A round 6 mm signal lead leaves a motor through a plastic cover welded to a flat wall, and the exit must be tight against oil mist. The cover's tunnel is an arch standing on that wall: 4.3 mm half width, with its centre, and the lead's, 4 mm above the wall. At the mouth is a lip 1 mm thick whose opening is 3.7 mm in half width, widening to 4.0 mm at the foot. A rib follows 3.5 mm behind the lip, and the wall below ends 2 mm behind the lip, at a window for the wires. Outside the mouth there is free space. The lead's pull is taken elsewhere, but the lead is bent by hand during fitting. The seal for this exit is needed 10,000 times a year, for up to 90 °C.

Oil mist calls for nitrile rubber, and compression moulding suits a small solid piece with a groove, parted in that groove.

The grommet copies the arch, flat foot included, and is 0.1 mm larger all round. Closing the cover onto the wall squeezes it on every side, at the foot over the 2 mm where there is wall below. A round grommet would leave gaps in the two lower corners. The bore is 5.8 mm on the 6 mm lead, so it grips there too.

Its body fills the 3.5 mm between lip and rib. A groove 1 mm wide sits over the lip, with sides that lean out at the foot as the mouth does. Outside, a collar 2.5 mm long covers the mouth's edge and keeps the bent lead off the hard plastic. With the lip in its groove, the grommet can't be pushed in or drawn out when the lead is handled.

The model, in build123d:

```python
"""Signal grommet. Grooved over the cover's lip, with its collar outside."""

from build123d import *

COVER_LIP = 1
MOUTH_LEAN = 0.3  # at the foot of each side of a mouth: 4 degrees for the mould to shut on
GROMMET_SQUEEZE, LEAD_GRIP = 0.1, 0.2
SIGNAL_D = 6
SIGNAL_COVER_L = 20
SIGNAL_H = 4
TUNNEL_R = 4.3
MOUTH_R = 3.7
SIGNAL_GROMMET_L, SIGNAL_GROMMET_OUT = 3.5, 2.5


def discs(places, diameter, z=0):
    with BuildSketch(Plane.XY.offset(z)) as sketch:
        with Locations(*places):
            Circle(diameter / 2)
    return sketch.sketch


def arch_section(radius, height, lean=0.0):
    """An arch that stands on y = 0, with its centre at that height."""
    foot = radius + lean
    with BuildSketch() as section:
        with BuildLine():
            Polyline((-radius, height), (-foot, 0), (foot, 0), (radius, height))
            ThreePointArc((radius, height), (0, height + radius), (-radius, height))
        make_face()
    return section.sketch


steps = ((TUNNEL_R, 0, -SIGNAL_GROMMET_OUT, 0), (MOUTH_R, MOUTH_LEAN, 0, COVER_LIP), (TUNNEL_R, 0, COVER_LIP, COVER_LIP + SIGNAL_GROMMET_L))
with BuildPart() as grommet:
    for radius, lean, start, end in steps:
        extrude(Pos(0, -GROMMET_SQUEEZE, start) * arch_section(radius + GROMMET_SQUEEZE, SIGNAL_H + GROMMET_SQUEEZE, lean), end - start, dir=(0, 0, 1))
    extrude(discs([(0, SIGNAL_H)], SIGNAL_D - LEAD_GRIP), SIGNAL_COVER_L, both=True, mode=Mode.SUBTRACT)

result = grommet.part
```
